While resin is poured round a ring coil, something must hold the coil in the middle of the mould, and it stays in the casting for good. The coil's flat faces are 31 mm apart and the mould's faces 53 mm. Three parts stand on each coil face, evenly spaced on a 138 mm circle, where the flat is 10.4 mm wide; they are stuck to the coil's rubber tape. At the mould's face, each is located sideways by a tapered pin, 4.5 mm thick at its root and 6 mm long, which narrows by 12 degrees a side.

The coil weighs less than 1.5 kg. Afterwards the part lies between live windings and earthed steel, with 2 kV across it during the test. With six per transformer, 36,000 are used a year.

Anything left between the windings and earthed steel has to insulate as well as the casting and bond to it. The spacer is therefore moulded from the same thermoset resin, which also expands and shrinks with its surroundings.

Its length is half the difference between mould and coil: (53 - 31) / 2 = 11 mm. The foot is 8 mm across, which stays on the coil's 10.4 mm flat and gives the glue some area. The sides taper by 2 degrees to release from the mould.

The narrow end has a conical hole, 4.5 mm wide and 6 mm deep, that drops over the pin and centres itself. The cone also lets the pin draw out of the finished casting. Below the hole, 5 mm of solid resin remains as insulation.

The model, in OpenSCAD:

```openscad
// Spacer.

$fn = 96;

DEPTH = 53;
CORE_H = 16;
PAD_GAP = 1.4;
CASE_FLOOR = 2;
LID_T = 1.6;
LID_SKIRT = 2.6;
WIRE_D = 0.8;
WRAP_T = 0.4;
SHIELD_T = 1;
CUSHION_T = 0.8;
SPACER_D = 8;
SPACER_DRAFT = 2;
SPACER_HOLE_D = 4.5;
SPACER_HOLE_L = 6;
SPACER_HOLE_TAPER = 12;
TROUGH_H = CORE_H + 2 * PAD_GAP + LID_SKIRT;
CASE_H = CASE_FLOOR + TROUGH_H + LID_T;
OVER_WRAP = WIRE_D + WRAP_T;  // each layer's outside, from the case
OVER_SHIELD = OVER_WRAP + SHIELD_T;
OVER_CUSHION = OVER_SHIELD + CUSHION_T;
COIL_H = CASE_H + 2 * OVER_CUSHION;

spacer_h = (DEPTH - COIL_H) / 2;
top_r = SPACER_D / 2 - spacer_h * tan(SPACER_DRAFT);
hole_end_r = SPACER_HOLE_D / 2 - SPACER_HOLE_L * tan(SPACER_HOLE_TAPER);

module spacer() {
    rotate_extrude()
        polygon([
            [0, 0],
            [SPACER_D / 2, 0],
            [top_r, spacer_h],
            [SPACER_HOLE_D / 2, spacer_h],  // takes a pin of the mould, which centres the coil
            [hole_end_r, spacer_h - SPACER_HOLE_L],
            [0, spacer_h - SPACER_HOLE_L]
        ]);
}

spacer();
```
